- Two of these, side by side, pass the push of a toggle's knee to the arms of a swinging finger row.
- Knee end: a 10 mm pin that both links share.
- Arm end: a 10 mm shoulder screw in the arm's flat face, with 10 mm between that face and the screw's head.
- The two axes are parallel and 31 mm apart.
- When the robot stops sideways with a bag, each link is pressed endways with 0.55 kN.
- It turns on both pins at every stroke, 500 closings an hour, in dust and without grease.
- The link must not rub on the arm.
- 160 a year.

This is a short strut in compression with a bearing at each end. It needs no more than a flat bar with round ends, laser-cut from 8 mm 6061-T6.

The 10 mm on the shoulder screw sets the thickness: 8 mm of link and a 1 mm bush flange leave 1 mm of play. The flange faces the arm and keeps the aluminium off it. Both eyes are 12 mm, for PTFE-lined bushes that run dry on the 10 mm pins.

The ends have a radius of 11 mm, so 5 mm of metal surrounds each eye. At 0.55 kN each bush presses on its eye with 550 / (12 × 8) = 6 MPa, on the side toward the other eye, and the full bar between the eyes carries 550 / (22 × 8) = 3 MPa. The eyes are reamed together after cutting, because the pair must be equally long to share the load. They have lead-ins on both faces, so one link serves either side.

CAD program (CadQuery, mm):

```python
"""Link."""

import cadquery as cq

LEAD = 0.5  # lead-in chamfer of the bores
LINK_L = 31
LINK_T = 8
EYE_R = 11
EYE_BUSH = 12

result = (
    cq.Workplane("XY")
    .center(LINK_L / 2, 0)
    .slot2D(LINK_L + 2 * EYE_R, 2 * EYE_R)
    .extrude(LINK_T / 2, both=True)
    .cut(
        cq.Workplane("XY", origin=(0, 0, -LINK_T / 2))
        .pushPoints([(0, 0), (LINK_L, 0)])
        .circle(EYE_BUSH / 2)
        .extrude(LINK_T)
    )
    .edges("%CIRCLE")
    .edges(cq.selectors.RadiusNthSelector(0))
    .chamfer(LEAD)
)
```
